Behind the rear bearing of a motor shaft, one part must clamp the bearing's inner ring and carry the magnet ring of an encoder, turning at up to 4,040 rpm. Starting at the inner ring's rear face (17 mm bore, 18.9 mm outside) and counting rearward, the shaft offers a 16.99 mm journal to 1.4 and an M16 × 0.5 thread from 2.7 to 5.2, to be tightened with 2 N m; the magnet ring, 44 × 29.6 × 1 mm, must lie from 6.1 to 7.1, within 0.3 mm of its place. The part passes a fixed 21.4 mm hole that opens at 3.9 into a 46.6 mm room, and a slower disc 28.6 mm across turns inside the magnet ring from 5.6 rearward. It is needed 2,000 times a year.

Nut and magnet carrier are one piece, since both sit at the same place on the shaft and one part costs less than two. Loads are light, so it is turned from 6061-T6. The nut's face, pilot and thread come from one chucking, so that it sits square on the bearing.

The neck is 18.8 mm across, so it presses on the inner ring only and clears the fixed hole by 1.3 mm. A 17.01 mm pilot centres it on the ground journal, because a thread alone would not.

A 0.8 mm web leads out to a 45.6 mm rim with 0.5 mm of clearance to the room, both radially and at its floor. The ring is bonded into a 44.04 mm seat inside a 0.6 mm high lip. Inside 29.6 mm the face is sunk by 0.9 mm, which leaves 0.4 mm to the slower disc.

Two 2.5 mm holes on a 24 mm circle take a pin key. Thread lock keeps the nut from working loose.

CAD program (FreeCAD, mm):

```python
"""Motor ring carrier.

z = 0 is the magnet ring's seat, 6.1 behind the bearing's inner ring, and z runs forward to the bearing.
Names that end in _Z are stations that count forward from the rear face of the whole unit.
"""

import math
import FreeCAD as App
import Part
from FreeCAD import Vector

EDGE = 0.2  # break on edges and at seams
LEAD = 0.3  # chamfer on the rim, and what the nut's thread runs on past the shaft's
PILOT_PLAY = 0.02  # added to the journal's diameter
BOND = 0.04  # play of a bonded seat
RING_SLIDE = 0.01
BEARING_6703 = (17, 23, 4)
REAR_BEARING_Z = 21.4
REAR_JOURNAL_D = BEARING_6703[0] - RING_SLIDE
ENCODER_Z = 11.7
ENCODER_T = 1
READER_H, MAGNET_RING_T = 0.9, 1
OUTPUT_GAP, MOTOR_GAP = 0.4, 0.7  # from the encoder's chips to the slower disc's magnet ring, and to this part's; the second stays within 0.3 as made
OUTPUT_RING_Z, MOTOR_RING_Z = (ENCODER_Z + ENCODER_T + READER_H + gap for gap in (OUTPUT_GAP, MOTOR_GAP))
MOTOR_RING_BORE = 29.6
MOTOR_RING_D = 44
CARRIER_T, CARRIER_GAP, CARRIER_LIP = 0.8, 0.4, 0.6
CARRIER_Z, MOTOR_CARRIER_Z = OUTPUT_RING_Z + MAGNET_RING_T, MOTOR_RING_Z + MAGNET_RING_T
INNER_ABUTMENT_D = 18.8  # the motor ring's carrier is the rear bearing's nut, tightened to 2 N m; it bears on the inner ring only
KEY_HOLE_D, KEY_HOLE_PCD, KEY_HOLE_ANGLES = 2.5, 24, [90, 270]
SHAFT_Z = CARRIER_Z + CARRIER_T + CARRIER_GAP
NUT_D = 16
NUT_THREAD = 2.5


def polar(pcd, angles):
    return [(pcd / 2 * math.cos(math.radians(a)), pcd / 2 * math.sin(math.radians(a))) for a in angles]


def chamfered(corners):
    """The points (diameter, z) of a closed half section, whose corners may carry a chamfer as a third number."""
    points = []
    for before, (d, z, *size), after in zip(corners[-1:] + corners, corners, corners[1:] + corners[:1]):
        if not size:
            points.append((d, z))
            continue
        for other in (before, after):
            dr, dz = (other[0] - d) / 2, other[1] - z
            share = size[0] / math.hypot(dr, dz)
            points.append((d + 2 * dr * share, z + dz * share))
    return points


def half_section(corners):
    points = [Vector(d / 2, 0, z) for d, z in chamfered(corners)]
    return Part.Face(Part.makePolygon(points + points[:1]))


WEB_AT, NUT_END, NUT_L = (z - MOTOR_CARRIER_Z for z in (SHAFT_Z, SHAFT_Z + NUT_THREAD + LEAD, REAR_BEARING_Z))
NUT_PILOT_D = REAR_JOURNAL_D + PILOT_PLAY
MOTOR_CARRIER_SECTION = [
    (NUT_D, WEB_AT), (MOTOR_RING_BORE, WEB_AT), (MOTOR_RING_BORE, 0), (MOTOR_RING_D + BOND, 0), (MOTOR_RING_D + BOND, -CARRIER_LIP, EDGE),
    (MOTOR_RING_D + 2 * CARRIER_T, -CARRIER_LIP), (MOTOR_RING_D + 2 * CARRIER_T, WEB_AT + CARRIER_T, LEAD), (INNER_ABUTMENT_D, WEB_AT + CARRIER_T),
    (INNER_ABUTMENT_D, NUT_L), (NUT_PILOT_D, NUT_L, EDGE), (NUT_PILOT_D, NUT_END), (NUT_D, NUT_END)]

carrier = half_section(MOTOR_CARRIER_SECTION).revolve(Vector(0, 0, 0), Vector(0, 0, 1), 360)
for x, y in polar(KEY_HOLE_PCD, KEY_HOLE_ANGLES):  # for the pin key that tightens it
    carrier = carrier.cut(Part.makeCylinder(KEY_HOLE_D / 2, NUT_L, Vector(x, y, 0)))

result = carrier
Part.show(result)
```
